- One sliding piece that locks a removable module to a deck at four points, and draws it down if its connector is stiff.
- Datum: x from the middle, y forward from the product's rear face, locked position, mm. It lies on the deck and moves 20.6 toward −y to unlock.
- Four module studs at x ±132, y 150 and 275: neck Ø6; below it a cone from Ø8 to Ø12 over 5.5 of height. Unlocked, the Ø12 head must pass.
- Four fixed guide pins, neck Ø6, at x ±132, y 112 and 312. Their collars leave 2.3 above the deck.
- Drive: a press-in M4 clinch nut, shank Ø5.4, at x 11, y 81.9. A 50 link joins it to the 19 crank of a hand lever, which pivots at x 11, y 13 and turns 90° to unlock.
- Keep clear: the module's heat sink, x ±97, y 148 to 296; a sensor from y 344 at x 132 that must see the locked position.
- Push about 35 N. Occasional use, wiped with ethanol; 3,000 a year.

Four studs must lock together, so one flat piece carries all four keyholes. It is a U: two rails, 24 mm wide, pass outside the heat sink, and a 28 mm crossbar joins them at the drive nut. I cut it by laser from 2 mm stainless 304, which leaves 0.3 mm of play under the pins' collars and needs no coating that the studs would wear off. The studs are stainless too, so the keyholes are greased against galling.

An ordinary clinch nut does not bite into 304, so the drive nut is the hardened kind made for stainless sheet. It takes a hole between 5.4 and 5.48 mm, so I cut 5.44 mm, within 0.04 mm either way. A hole of 5.36 mm would be 0.04 mm too tight for its 5.4 mm shank.

Each keyhole opens to 13.2 mm for the 12 mm head and ends in a slot 6.6 mm wide. Locked, the slot overlaps the 8 mm top of the cone by 0.7 mm on each side. Between the two, the sides close at about 10° each. If the module stands high, they run against the cone and pull it down as the slide moves.

The guide pins have plain slots of the same 6.6 mm width, with 1.3 mm to spare beyond the travel at each end, so the pins guide the slide but never stop it. The right-hand rail ends at y 343, 1 mm from the sensor.

The model, in CadQuery:

```python
"""Cam slide."""

from math import cos, radians, sin, sqrt
import cadquery as cq


def both(*points):
    """The points and their mirror images across the product's middle."""
    return [(side * p[0], *p[1:]) for p in points for side in (1, -1)]


def swung(r, angle):
    """The point (x, y) at r from a keyhole's centre, so many degrees from -y toward +x."""
    return r * sin(radians(angle)), -r * cos(radians(angle))


PIVOT = (11, 13)
CRANK, CRANK_AT, LINK, UNLOCK, SLIDE_T = 19, 84, 50, 90, 2
RAIL_X, STUD_Y, GUIDE_Y, RAIL_END = 132, (150, 275), (112, 312), 343
NECK_R = 3
HEAD_R = 6


def linkage(turn):
    """The crank pin's x and y, and the y of the slide's pin, with the lever turned so far."""
    dx, dy = CRANK * cos(radians(CRANK_AT + turn)), CRANK * sin(radians(CRANK_AT + turn))
    return PIVOT[0] + dx, PIVOT[1] + dy, PIVOT[1] + dy + sqrt(LINK**2 - dx**2)


SLIDE_PIN = linkage(0)[2]
STROKE = SLIDE_PIN - linkage(UNLOCK)[2]

outer, inner, y, narrow, wide = RAIL_X + 12, RAIL_X - 12, SLIDE_PIN, NECK_R + 0.3, HEAD_R + 0.6
keyholes = both(*[(RAIL_X, y + STROKE) for y in STUD_Y])

part = (
    cq.Workplane("XY")
    .polyline([(-outer, y - 12), (outer, y - 12), (outer, RAIL_END), (inner, RAIL_END), (inner, y + 16),
               (-inner, y + 16), (-inner, RAIL_END), (-outer, RAIL_END)])
    .close()
    .extrude(SLIDE_T)
    .edges("|Z")
    .fillet(5)
)
slots = (
    cq.Workplane("XY")
    .pushPoints(both(*[(RAIL_X, y + STROKE / 2) for y in STUD_Y + GUIDE_Y]))
    .slot2D(STROKE + 2 + 2 * narrow, 2 * narrow, 90)
    .extrude(SLIDE_T)
)
part = part.cut(slots)

# each keyhole tapers, and bears on its stud's cone
part = part.cut(cq.Workplane("XY").pushPoints(keyholes).circle(wide).extrude(SLIDE_T))
taper = (
    cq.Workplane("XY")
    .polyline([(-narrow, 2 - STROKE), (narrow, 2 - STROKE), swung(wide, 80), swung(wide, -80)])
    .close()
    .extrude(SLIDE_T)
)
for x, y in keyholes:
    part = part.cut(taper.translate((x, y, 0)))

# for the hardened clinch nut, which takes a hole of 5.4 to 5.48
result = part.cut(cq.Workplane("XY").center(PIVOT[0], SLIDE_PIN).circle(2.72).extrude(SLIDE_T))
```
